Each end of a thin aluminium pressure tube needs a bore in which a removable cap can seal. The tube works in fresh water at 45 m (0.44 MPa outside), and can hold 0.7 bar inside when it surfaces.

Measured inward from the cap's seating face:
- The tube starts at 25 mm. It is 222.25 mm outside and 215.85 inside, with its end bored to 218 mm for a depth of 32.2 mm.
- The cap's spigot is 195.85 mm in diameter and 22 mm long. Its O-rings, of 3.53 mm cord, lie at 7 and 15 mm and need a 196 mm bore.
- The cap has six 5.5 mm screw holes on a 220 mm circle, at 0, 60, 120 degrees and so on. Two M5 jack screws push on the face at 90 and 270 degrees.
- A 195.2 mm tray disc arrives from inside the tube and must find its way into the bore.

Two a year.

At depth the cap presses the ring against the tube's end, so the joint there mostly has to seal. The harder case for it is 0.7 bar inside: 0.07 MPa over the 196 mm bore is 2.1 kN. That is 350 N a screw. On the bond the pressure acts over the sleeve's full 217.7 mm, which makes 2.6 kN, but only 0.12 MPa on its 32 mm length.

I turn the ring from thick-walled 6061 tube. The sleeve is 217.7 mm in diameter, which leaves 0.15 mm all round for epoxy. The flange is 236 mm across and 25 mm thick, room for six blind M5 threads 14 mm deep that open no path for water. The face stays plain where the jack screws push.

The mouth has a 20 degree lead-in, 2.5 mm long, so the O-rings are not cut. At the inner end a 20 degree cone widens from the bore to the tube's inside, and lifts the tray disc into place. Black anodising protects the ring.

The model, in CadQuery:

```python
"""Hull ring. Z = 0 is the face on which the cap seats; inward, toward the tube, is -Z."""

import math
import cadquery as cq

PITCH = {3: 0.5, 4: 0.7, 5: 0.8}
GLUE_LINE = 0.15
HULL = dict(d=222.25, wall=3.2, land=218, bore=196, flange=236, screw_circle=220, screws=6)
RING_L = 25
RING_SLEEVE = 32
RING_CONE = 20


def ring_profile(vessel):
    """Outside from the seat face to the sleeve's end, then back through the cone and the bore, which has a 20 degree lead-in for the O-rings."""
    sleeve, inner, outer, far = vessel["land"] / 2 - GLUE_LINE, vessel["bore"] / 2, vessel["flange"] / 2, -RING_L - RING_SLEEVE
    mouth = vessel["d"] / 2 - vessel["wall"]
    return [
        (inner + 0.9, 0),
        (outer - 0.5, 0),
        (outer, -0.5),
        (outer, 3 - RING_L),
        (outer - 3, -RING_L),
        (sleeve, -RING_L),
        (sleeve, far + 1),
        (sleeve - 0.4, far),
        (mouth, far),
        (inner, far + (mouth - inner) / math.tan(math.radians(RING_CONE))),
        (inner, -2.5),
    ]


def tapped(spots, size, depth):
    """A blind thread, drilled three pitches deeper."""
    return spots.cboreHole(size - PITCH[size], size, depth, depth + 3 * PITCH[size])


CAP_THREAD = 14

vessel = HULL

ring = cq.Workplane("XZ").polyline(ring_profile(vessel)).close().revolve(360, (0, 0), (0, 1))

cap_screws = (
    ring.faces(">Z")
    .workplane(origin=(0, 0, 0))
    .polarArray(vessel["screw_circle"] / 2, 180 / vessel["screws"] + 90, 360, vessel["screws"])
)

result = tapped(cap_screws, 5, CAP_THREAD)
```
